- Fixed pivot for a bell crank that drives the load rollers of a pallet truck.
- Datum: the outer face of the outer cheek, counted inward along the axis.
- Cheeks: 10 thick, at 0 to 10 and 52 to 62, with Ø20 H7 holes.
- Crank: runs on two lined bushes of 20 bore, at 10.5 to 30.5 and 31.5 to 51.5.
- Worst load: 23 kN through the first bush and 10 kN through the second, in the same direction.
- The crank swings 39°. The pin itself must not turn in its cheeks.
- Room on the assembled truck: 6 beyond the outer cheek, 7 beyond the inner one. It goes in from outside and must come out again for repair, both with the fork frame off the truck.
- Dusty, indoor.
- 400 a year.

Bending decides the material. With the cheeks 52 apart, the outer one takes 19 kN. At the first bush, 15.5 mm away, the moment is 295 N m, or about 380 MPa in a Ø20 pin. That is above the yield of S355, so the pin is 42CrMo4: turned, hardened and ground, which also gives the bushes a smooth journal.

The shank is 19.95, a running fit. Just under the head, a land 4.5 long is 20.05 and presses into the outer cheek. This stops the pin turning, yet only the last few millimetres of travel need force.

Both ends are short because the room is. The head is Ø26 and 3 high. The other end has a groove for a retaining clip and reaches 5.4 beyond the cheek, against the 7 available. The groove lies outside the loaded length, so it does not weaken the pin where it bends.

CAD program (build123d, mm):

```python
"""Crank pin. z = 0 is the outer face of the outer cheek, and inward is -z; CRANK_CHEEK_Y gives the middles of the cheeks, from the middle of the truck."""

from build123d import *

CHEEK_T = 10
CRANK_CHEEK_Y = (180, 232)
MAIN_PIN = 20
RUN = 0.05


def anticlockwise(points):
    turns = sum(a[0] * b[1] - a[1] * b[0] for a, b in zip(points, [*points[1:], points[0]]))
    return [p[:2] for p in (points if turns > 0 else points[::-1])]


def section(points):
    """Half the section of a turned piece, as diameter and z; a third number at a corner is its chamfer."""
    with BuildSketch() as sketch:
        Polygon(*anticlockwise([(d / 2, z) for d, z, *_ in points]), align=None)
        for d, z, *own in points:
            if own:
                chamfer(sketch.vertices().sort_by_distance((d / 2, z, 0))[0], own[0])
    return Plane.XZ * sketch.sketch


CLIPS = {12: (9, 18.5, 1.1), 16: (12, 23, 1.3), 20: (15, 29, 1.5)}  # DIN 6799 for each pin: groove, outside, thickness
PIN_PLAY = 0.8
PIN_LAND = 4.5
PIN_PRESS = 0.05
CRANK_GRIP = CRANK_CHEEK_Y[1] - CRANK_CHEEK_Y[0] + CHEEK_T
d = MAIN_PIN
grip = CRANK_GRIP
fit = RUN

groove, _, t = CLIPS[d]
shank, z0, z1 = d - fit, -grip - PIN_PLAY, -grip - PIN_PLAY - t - 0.05
with BuildPart() as pin:
    revolve(section([(0, 3), (d + 6, 3, 0.5), (d + 6, 0), (d + PIN_PRESS, 0), (d + PIN_PRESS, -PIN_LAND), (shank, -PIN_LAND - 0.5), (shank, z0), (groove, z0), (groove, z1), (shank, z1), (shank, z1 - 3, 1), (0, z1 - 3)]), Axis.Z)

result = pin.part
```
